Inside a wafer robot's housing, cables and a hose cross an upright strip close to the moving lift carriage. Design a guard that keeps them out of its way.

Datum: the strip's inner face, its middle line, and the underside of the base.
- The lines fill the first 6 mm off the face. They leave a comb that ends at height 345 and stands 7.5 mm off the face. Four arch up to 401, and two cross at up to about 450.
- The carriage's edge passes 10.8 mm off the face, from 18 to 30 mm behind the middle. Its flag passes at 8.8 mm, from 19 to 63 mm behind.
- A fixed switch crosses the gap from 57 mm behind the middle, between heights 407.5 and 414.5. So does the spacer of two cable clips, also from 57 mm, between 435.5 and 443.5.
- The strip has M3 threads 14 mm behind the middle, at 402 and 460.

Assume that a springy cable pushes with 5 N. The guard goes on last, once the lines are laid. ISO class 3 air; 200 a year.

Between the lines and the flag there is 2.8 mm. A flat sheet of 1.2 mm, set on 6 mm spacers, leaves 1.6 mm to the flag. Anything folded or ribbed would use up that gap, so the guard stays flat.

It starts at height 346, just above the comb, and ends at 472, above the highest line. Its rear edge lies 64 mm behind the middle, 1 mm beyond the flag. Above 404 it steps back to 52 mm, which keeps it 5 mm in front of the switch and the clips' spacer, and 3.5 mm below the switch.

Both screws sit near the front edge, where the strip is. From the lower one to the far bottom corner it is 75 mm. Counting only a band 30 mm wide, 5 N there bends it by 5 x 75³ / (3 x 193,000 x 4.32) = 0.84 mm. I choose stainless steel, as aluminium would bend into the flag.

It is cut by laser, deburred all round, as the cables cross its edges, and passivated. All corners have a 3 mm radius, so that none digs into a cable.

The model, in CadQuery:

```python
"""Cable guard."""

import cadquery as cq

CLEAR = {2.5: 2.9, 3: 3.4, 4: 4.5, 5: 5.5, 6: 6.6, 8: 9}
COVER_T = 1.2
GUARD_YS = (9, 52, 64)
GUARD_ZS = (346, 404, 472)
GUARD_HOLES = [(14, z) for z in (402, 460)]


def make_cable_guard():
    """Stands off the strip, as a wall between the carriage and the lines that pass its edge.

    X runs toward the strip and starts 7.2 mm off its inner face; Y runs rearward from the strip's middle line, Z up from the underside of the base"""
    (front, step, back), (low, ledge, high) = GUARD_YS, GUARD_ZS
    return (
        cq.Workplane("YZ")
        .polyline([(front, low), (back, low), (back, ledge), (step, ledge), (step, high), (front, high)])
        .close()
        .extrude(COVER_T)
        .edges("|X")
        .fillet(3)
        .faces(">X")
        .workplane(origin=(0, 0, 0))
        .pushPoints(GUARD_HOLES)
        .hole(CLEAR[3])
    )


result = make_cable_guard()
```
